The friction disc of a servo motor's holding brake has a metal core, which passes torque from a ring of lining to a square hub on the shaft.

- Hub: 20 mm across flats, corners rounded to 3 mm. The core must slide along it freely, with at most 0.6° of total play.
- Lining: a phenolic ring, moulded on hot, 53 mm outside, 42 mm inside and 5 mm thick. It rubs on both faces, so the core must stay well below them, and the ring must not creep round.
- Torque: 4.1 N m when the brake slips; up to 5,000 rpm when open.
- Inertia counts: keep it light.
- Dry, up to 120 °C, with some condensation.
- 20,000 a year.

A flat piece with a shaped hole is a stamping. It is 2 mm DC01 sheet, pierced and blanked in one stroke and zinc plated, and leaves 1.5 mm of lining on each side.

At 49 mm across, the core reaches 3.5 mm into the lining, which wraps its rim by another 2 mm. Six half-round notches, 4 mm across, fill with lining as it is moulded, and lock the ring against turning.

The square hole is 20.06 mm wide. A punched edge is too rough and tapered for that, so the hole is broached after blanking. The hub's flats end 7 mm from their middle, so 0.03 mm a side allows 0.03 / 7 rad, or 0.25°, each way: 0.49° in all. The hole's corners have a 2 mm radius, smaller than the hub's 3 mm, so the corners stay clear and only the flats carry load. At 4.1 N m each flat takes about 146 N.

CAD program (FreeCAD, mm):

```python
"""Disc core."""

import FreeCAD as App
import Part
from FreeCAD import Vector

SCREW_ANGLE = 30  # of the first notch, in degrees from x; the square hole's sides lie along x and y
DISC_CORE_D, DISC_CORE_T, DISC_NOTCHES, DISC_NOTCH_D = 49, 2, 6, 4  # the lining keys into the notches
HUB_AF = 20
HUB_R = 3
HUB_PLAY = 0.06

Z = Vector(0, 0, 1)

# the cylinder's seam falls in the first notch
core = Part.makeCylinder(DISC_CORE_D / 2, DISC_CORE_T).rotated(Vector(), Z, SCREW_ANGLE)

notch = Part.makeCylinder(DISC_NOTCH_D / 2, DISC_CORE_T, Vector(DISC_CORE_D / 2, 0, 0))
notches = [notch.rotated(Vector(), Z, SCREW_ANGLE + i * 360 / DISC_NOTCHES) for i in range(DISC_NOTCHES)]

side = HUB_AF + HUB_PLAY
hole = Part.makeBox(side, side, DISC_CORE_T, Vector(-side / 2, -side / 2, 0))
hole = hole.makeFillet(HUB_R - 1, [e for e in hole.Edges if e.BoundBox.ZLength > DISC_CORE_T / 2])

result = core.cut(notches + [hole]).removeSplitter()
Part.show(result)
```
